- Gives a thermostat its menu, up, down and power keys.
- Datum: inner face of the front shell at the box centre; x right, y up, z toward the user, mm. The shell's outer face is z 1.6.
- Key holes: 9.6 x 5.6 at x ±8.1 and ±24.3, y −17.7.
- Switches behind them: tops at z −2.5, 1.6 N, 0.25 travel. They must not be pressed at rest.
- Fixing pegs: 1.8 diameter at x ±16.2 and ±32.4, y −26.3, with seats at z −1.
- A trim bar's flange fills z −1 to 0 out to x ±18.7, y −28.8 to −23.8. A finger may push the bar; the strip must back it.
- Circuit board face: z −6.8, down to y −29.1. Shell's lower wall: y −29.3.
- Key force: 3 N at most.
- Markings must not wear off.
- 100,000 a year, assembled by hand.

Joining the four keys saves handling, so one flame-retardant ABS moulding carries them on a spine with eyes for the pegs. The pegs are heat-staked over it.

Each key hangs on an arm 2.6 wide and 1.0 thick, free for 6.2. At 0.5 travel the arm adds about 1 N even if the spine does not twist, and the tilting stem meets its switch 1.2 beyond the cap's middle. A key pressed in the middle therefore needs about 2.7 N at most. The stem stops 0.25 short of its switch, which keeps the switch open at rest.

The 9 x 5 caps have 0.3 of play a side and 2 degrees of draft, because they tilt as they go in. They stand 0.6 proud of the shell. A flange 0.6 wider all round overlaps the hole's edge by 0.3 and retains the cap.

Caps are cored from behind to a 1.3 roof. The symbols are sunk 0.3 by the mould, so there is no print to wear. Two posts end 0.2 from the board and pass a push on the trim bar into it.

The part in FreeCAD (millimetres):

```python
"""Key strip. Here z is counted from the wall: the datum, the shell's inner face, is at z 15.4. x and y are the datum's."""

import math

import FreeCAD as App
import Part
from FreeCAD import Vector

DRAFT = 1
PLAY = 0.2  # between the posts' ends and the circuit board
FACE_Z = 17
FACE_T = 1.6
INSIDE_Z = FACE_Z - FACE_T
BAR_Y = -26.3
KEY_W, KEY_H, KEY_R, KEY_Y, KEY_PITCH, KEY_PROUD, SYMBOL_DEPTH = 9, 5, 0.9, -17.7, 16.2, 0.6, 0.3
KEY_XS = [(i - 1.5) * KEY_PITCH for i in range(4)]
KEY_DRAFT = 2
KEY_FLANGE, STRIP_T, ARM_W, SPINE_W, ROOT_Y = 0.6, 1, 2.6, 2, -27
STEM_T, STEM_L, STEM_GAP = 1.2, 2.4, 0.25  # the gap keeps a key at rest from closing its switch
BAR_FLANGE_T = 1
STRIP_Z = INSIDE_Z - BAR_FLANGE_T - STRIP_T
BAR_PEG_X = KEY_PITCH
END_PEG_X = 2 * KEY_PITCH
PEG_D = 1.8
PEG_HOLE = 2.05
PEG_PAD = 4.4
PEGS = [(x, BAR_Y) for x in (-END_PEG_X, -BAR_PEG_X, BAR_PEG_X, END_PEG_X)]
SWITCH_H = 4.3
BOARD_T = 1.6
LOGIC_Z = 7
LOGIC_TOP = LOGIC_Z + BOARD_T

top = FACE_Z + KEY_PROUD
keys = [(x, KEY_Y) for x in KEY_XS]


def block(x, y, z, width, height, length):
    """A box centred on x and y, standing on z."""
    return Part.makeBox(width, height, length, Vector(x - width / 2, y - height / 2, z))


def rectangle(x, y, z, width, height):
    a, b = width / 2, height / 2
    corners = [(-a, -b), (a, -b), (a, b), (-a, b), (-a, -b)]
    return Part.makePolygon([Vector(x + dx, y + dy, z) for dx, dy in corners])


def key_outlines(width, height, radius, z):
    """A rounded rectangle at each key."""
    a, b = width / 2 - radius, height / 2 - radius
    outlines = []
    for x, y in keys:
        arcs = [
            Part.makeCircle(radius, Vector(x + dx, y + dy, z), Vector(0, 0, 1), 90 * i, 90 * (i + 1))
            for i, (dx, dy) in enumerate([(a, b), (-a, b), (-a, -b), (a, -b)])
        ]
        edges = []
        for i, arc in enumerate(arcs):
            following = arcs[(i + 1) % 4]
            edges += [arc, Part.makeLine(arc.Vertexes[-1].Point, following.Vertexes[0].Point)]
        outlines.append(Part.Wire(edges))
    return outlines


def key_symbols():
    """Book, up, down and power, each at its key, sunk from the top of the caps."""
    menu, up, down, power = [Vector(x, KEY_Y, top) for x in KEY_XS]
    sink = Vector(0, 0, -SYMBOL_DEPTH)
    sides = Part.makePolygon([Vector(0.15, 1, 0), Vector(0.15, -1.3, 0), Vector(2.2, -1.3, 0), Vector(2.2, 1, 0)])
    head = Part.Arc(Vector(2.2, 1, 0), Vector(1.2, 1.4, 0), Vector(0.15, 1, 0)).toShape()
    page = Part.Face(Part.Wire(sides.Edges + [head])).extrude(sink)
    other_page = page.mirror(Vector(0, 0, 0), Vector(1, 0, 0))
    arrow = Part.Face(
        Part.makePolygon([Vector(-1.6, -1.4, 0), Vector(1.6, -1.4, 0), Vector(0, 1.5, 0), Vector(-1.6, -1.4, 0)])
    ).extrude(sink)
    ring = Part.makeCylinder(1.8, SYMBOL_DEPTH, sink).cut(Part.makeCylinder(1.25, SYMBOL_DEPTH, sink))
    ring = ring.cut(block(0, 1, -SYMBOL_DEPTH, 1.7, 2, SYMBOL_DEPTH))
    bar = block(0, 0.6, -SYMBOL_DEPTH, 0.55, 2.2, SYMBOL_DEPTH)
    return [
        page.translated(menu),
        other_page.translated(menu),
        arrow.translated(up),
        arrow.rotated(Vector(0, 0, 0), Vector(0, 0, 1), 180).translated(down),
        ring.translated(power),
        bar.translated(power),
    ]


# spine, peg eyes and spring arms
spine = block(0, ROOT_Y - SPINE_W / 2, STRIP_Z, 2 * END_PEG_X, SPINE_W, STRIP_T)
eyes = [Part.makeCylinder(PEG_PAD / 2, STRIP_T, Vector(x, y, STRIP_Z)) for x, y in PEGS]
eye_holes = [Part.makeCylinder(PEG_HOLE / 2, STRIP_T, Vector(x, y, STRIP_Z)) for x, y in PEGS]
arms = [block(x, (KEY_Y + ROOT_Y) / 2, STRIP_Z, ARM_W, KEY_Y - ROOT_Y, STRIP_T) for x in KEY_XS]
strip = spine.multiFuse(eyes).cut(eye_holes)

# flanges behind the shell
flanges = [
    Part.Face(outline).extrude(Vector(0, 0, INSIDE_Z - STRIP_Z))
    for outline in key_outlines(KEY_W + 2 * KEY_FLANGE, KEY_H + 2 * KEY_FLANGE, KEY_R + KEY_FLANGE, STRIP_Z)
]

# caps
inset = (top - INSIDE_Z) * math.tan(math.radians(KEY_DRAFT))
caps = []
for foot, crown in zip(
    key_outlines(KEY_W, KEY_H, KEY_R, INSIDE_Z),
    key_outlines(KEY_W - 2 * inset, KEY_H - 2 * inset, KEY_R - inset, top),
):
    cap = Part.makeLoft([foot, crown], True, True)
    caps.append(cap.makeFillet(0.4, [e for e in cap.Edges if e.BoundBox.ZMin > top - 0.01]))
strip = strip.multiFuse(arms + flanges + caps).cut(key_symbols())

# cored out on both sides of the stem
core_w = (KEY_W - 2 - STEM_T) / 2
core_x = (STEM_T + core_w) / 2
core_h = KEY_H - 2
core_top = top - 1.3
inset = (core_top - STRIP_Z) * math.tan(math.radians(DRAFT))
cores = [
    Part.makeLoft(
        [
            rectangle(x + side * core_x, KEY_Y, STRIP_Z, core_w, core_h),
            rectangle(x + side * core_x, KEY_Y, core_top, core_w - 2 * inset, core_h - 2 * inset),
        ],
        True,
        True,
    )
    for x in KEY_XS
    for side in (-1, 1)
]

# stems
stem_z = LOGIC_TOP + SWITCH_H + STEM_GAP
stems = [block(x, y, stem_z, STEM_T, STEM_L, STRIP_Z - stem_z) for x, y in keys]

# two posts carry a push on the chrome bar into the board
post_l = STRIP_Z - LOGIC_TOP - PLAY
posts = [
    Part.makeCone(
        PEG_D / 2,
        PEG_D / 2 - post_l * math.tan(math.radians(DRAFT)),
        post_l,
        Vector(x, ROOT_Y - SPINE_W / 2, STRIP_Z),
        Vector(0, 0, -1),
    )
    for x in KEY_XS[1:3]
]

result = strip.cut(cores).multiFuse(stems + posts).removeSplitter()
Part.show(result)
```
